- End shield of a 400 W robot motor, 4,540 rpm: closes the housing, guides the shaft's tail and carries the resolver.
- Datum: the joint face with the housing, on the axis; z away from the motor.
- Housing: 84 mm square, 76 mm bore. Its coil heads end at z -7 and need 2 mm of air. Four M3 threads, 8 deep, on an 88 circle at 58° and every 90°.
- Four M5 x 70 motor bolts on a 90 circle at 45° pass the shield and 57 mm of housing into threads 10.5 deep.
- Tail bearing 12 x 28 x 8, starting at z -5. A wave washer in a 0.6 gap pushes it toward the motor. Its outer ring must slide: the front bearing is 66 away, and the motor runs up to 80 K warm.
- Resolver can: 41 mm spigot, 1 high, and a 46 mm flange; it is turned to phase it, then held by three M3 clamps on a 52 circle.
- 1,200 a year.

Over 66 mm the aluminium housing outgrows the steel shaft by 0.000011 x 80 x 66 = 0.06 mm. The bearing pocket is therefore 0.02 mm wide, and 8.6 mm deep: 8 for the bearing and 0.6 for the washer.

A 5 mm spigot centres the shield in the housing and stops 2 mm short of the coils. With a 6 mm plate behind it, the pocket fits inside the shield's 11 mm, and still leaves a 1.4 mm shoulder for the washer and a 1 mm recess for the can.

Pocket, spigot and recess share one axis, so the part is turned from 6061-T6 bar, then milled to the housing's 84 mm square and drilled.

The M5 heads are sunk 2 mm. That gives 70 - 57 - 4 = 9 mm of thread, where a plain face would give 7. The clamp threads go through the full 11 mm.

The part in build123d (millimetres):

```python
"""J1 shield."""

import math
from collections import namedtuple
from types import SimpleNamespace as Sizes
from build123d import *

FLIP = Rot(180, 0, 0)
PLAY = 0.05
SLIP = 0.02
SPOT = 1.5
NIP = 0.7  # only for motors without a shaft seal; this one has a seal
EDGE = 0.4  # lead-in on bores, spigots and shaft ends
PITCH = {3: 0.5, 4: 0.7, 5: 0.8, 6: 1.0, 8: 1.25}
CLEAR = {3: 3.4, 4: 4.5, 5: 5.5, 6: 6.6, 10: 11}
COUNTERBORE = {3: 6.2, 4: 8, 5: 9.5, 6: 11}
BASE = Sizes(rear=-140, front=60, top=158.5, foot_half=90, foot=16, top_half=72, flank_half=74, crease=61, waist_half=64, waist=53,
             heel_half=70, ribs=10, rib=0.7, roof=16, room_half=53, hatch=103, motor_way=58,
             bolt_x=(-120, 40), bolt_y=81, plate_y=55, plate_z=(8, 148), side_x=(-135, -115), side_z=121, earth_y=83, conduit_x=-119)
G1 = Sizes(size=25, ratio=50, gap=28.5, ring_d=110, ring=18, ring_r=51, spline_d=85, spline=10, spline_r=38.5, cup_d=61, screw=4, oring=90,
           wall=BASE.roof - SPOT, bore=69, adapter=10.5, dog=12, sensor=(55, 330), place=Pos(0, 0, BASE.top) * FLIP)
WAVE_FACE = 0.5
Bearing = namedtuple("Bearing", "bore d width")
B6001 = Bearing(12, 28, 8)
B6002 = Bearing(15, 32, 9)
ARM_SEAL = Bearing(15, 25, 5)
SMALL_CAN = Sizes(d=41, flange=46, h=20.5, bore=37, rotor=21, shaft=8, clamps=(3, 90), hole=0)
CLAMP = Sizes(d=9, foot=5.6, h=3.2, out=3)  # servo clamps hold a can by its flange, at whatever angle phases the resolver
SHIELD = 6
SHIELD_SPIGOT = 5
BOLT_SUNK = 2
CAN_RECESS = 1
COIL_AIR = 2  # all round the potted coil heads
WAVE_WASHER = Sizes(gap=0.6, h=0.8)  # preloads each tail bearing, whose outer ring slides in the shield as the motor warms
PAIR_ROOM = 0.4  # more washer gap, only for motors without a shaft seal
NOSE_LIP = 1


def motor(**sizes):
    """The sizes of a motor, with the heights that follow from its stack."""
    m = Sizes(**sizes)
    m.stack_low = m.floor + COIL_AIR + m.coil
    m.stack_high = m.stack_low + m.stack
    m.length = m.stack_high + m.coil + COIL_AIR + SHIELD_SPIGOT
    m.front_z = -m.nose + (NOSE_LIP + m.seal.width + 0.5 if m.seal else -NIP)
    m.tail_z = m.length - SHIELD_SPIGOT - (0 if m.seal else PAIR_ROOM)
    m.can_z = m.length + SHIELD - CAN_RECESS + m.brake
    m.resolver_z = m.can_z + 2
    m.wave_z = WAVE_FACE - m.nose - 4
    m.lead_z = m.floor + COIL_AIR + 2.5
    return m


M1 = motor(frame=84, corner=102, stator=76, rotor=43, rotor_bore=20, stack=28, coil=8, floor=4, nose_d=62, nose=G1.wall + G1.adapter - 4, bolt=5, bolt_r=45,
           tie_r=44, tie_angle=58, front=B6002, tail=B6001, seal=ARM_SEAL, can=SMALL_CAN, brake=0, lead=180, place=G1.place * Pos(0, 0, G1.wall + G1.adapter))
HIGH = (Align.CENTER, Align.CENTER, Align.MAX)
Holes = namedtuple("Holes", "name face spots d depth pitch blind head sunk", defaults=(0, False, 0, 0))


def polar(r, angle):
    return r * math.cos(math.radians(angle)), r * math.sin(math.radians(angle))


def circle(r, count, start=0, x=0):
    return [(x + u, v) for u, v in (polar(r, start + 360 * k / count) for k in range(count))]


def above(z):
    return Plane.XY.offset(z)


def tapped(name, face, spots, d, depth, blind=False, pitch=None):
    return Holes(name, face, spots, d, depth, pitch or PITCH[d], blind)


def clearance(name, face, spots, screw, depth, sunk=0):
    return Holes(name, face, spots, CLEAR[screw], depth, head=COUNTERBORE[screw] if sunk else 0, sunk=sunk)


def drill(*groups):
    """Cuts groups of holes into the part that is being built."""
    for h in groups:
        with Locations(*[h.face.location * Pos(u, v) for u, v in h.spots]):
            Cylinder(h.d / 2, h.depth, align=HIGH, mode=Mode.SUBTRACT)
            if h.blind:
                Cylinder((h.d - (h.pitch or 0.2)) / 2, h.depth + (2 * h.pitch or 1), align=HIGH, mode=Mode.SUBTRACT)
            if h.head:
                Cylinder(h.head / 2, h.sunk, align=HIGH, mode=Mode.SUBTRACT)


def stepped(z, steps, inside=False, edge=EDGE):
    """Points (r, z) of an outside or a bore from z upward. Steps are (diameter, where it ends); standing edges get a lead-in."""
    points, way = [], 1 if inside else -1
    for k, (d, end) in enumerate(steps):
        r, ends = d / 2, []
        for other in (k - 1, k + 1):
            rise = way * (steps[other][0] - d) / 2 if 0 <= other < len(steps) else math.inf
            ends.append(min(edge, rise / 2) if rise > 0.4 and d else 0)
        points += [(r + way * ends[0], z), (r, z + ends[0])] if ends[0] else [(r, z)]
        points += [(r, end - ends[1]), (r + way * ends[1], end)] if ends[1] else [(r, end)]
        z = end
    return points


Turned = namedtuple("Turned", "outside bore")


def turned(z, outside, bore=None, edge=EDGE):
    return Turned(stepped(z, outside, edge=edge), stepped(z, bore or [(0, outside[-1][1])], True, edge))


def spin(*points, mode=Mode.ADD):
    """Revolves a half section of points (r, z) into the part that is being built."""
    with BuildSketch(Plane.XZ) as section:
        with BuildLine():
            Polyline(*points, close=True)
        make_face()
    revolve(section.sketch, Axis.Z, mode=mode)


def turn(shape):
    spin(*shape.outside, *shape.bore[::-1])


def prism(plane, amount, shape, *sizes, at=((0, 0),), mode=Mode.ADD, taper=0, **more):
    """Extrudes a plain sketch object into the part that is being built."""
    with BuildSketch(plane) as section:
        with Locations(*at):
            shape(*sizes, **more)
    extrude(section.sketch, amount, dir=plane.z_dir, taper=taper, mode=mode)


def square_up(m, low, high):
    """Four flats make the motor's square frame."""
    prism(above(low), high - low, Rectangle, m.frame, m.frame, mode=Mode.INTERSECT)


def bolt_spots(m):
    return circle(m.bolt_r, 4, 45)


def tie_spots(m):
    return circle(m.tie_r, 4, m.tie_angle)


def can_spots(can, turn_by=0):
    count, start = can.clamps
    return circle(can.flange / 2 + CLAMP.out, count, start + turn_by)


def shield_shape(m):
    return turned(-SHIELD_SPIGOT, [(m.stator - PLAY, 0), (m.corner, SHIELD)],
                  [(m.tail.d + SLIP, m.tail.width + WAVE_WASHER.gap - SHIELD_SPIGOT), (m.tail.d - 5, SHIELD - CAN_RECESS), (m.can.d, SHIELD)])


def shield_holes(m):
    return [clearance("motor bolts", above(SHIELD), bolt_spots(m), m.bolt, SHIELD, BOLT_SUNK), clearance("shield screws", above(SHIELD), tie_spots(m), 3, SHIELD),
            tapped("clamp screws", above(SHIELD), can_spots(m.can), 3, SHIELD + SHIELD_SPIGOT * (m.can.flange < m.stator - CLAMP.d))]


m = M1

with BuildPart() as body:
    turn(shield_shape(m))
    square_up(m, -SHIELD_SPIGOT, SHIELD)
    drill(*shield_holes(m))

result = body.part
```
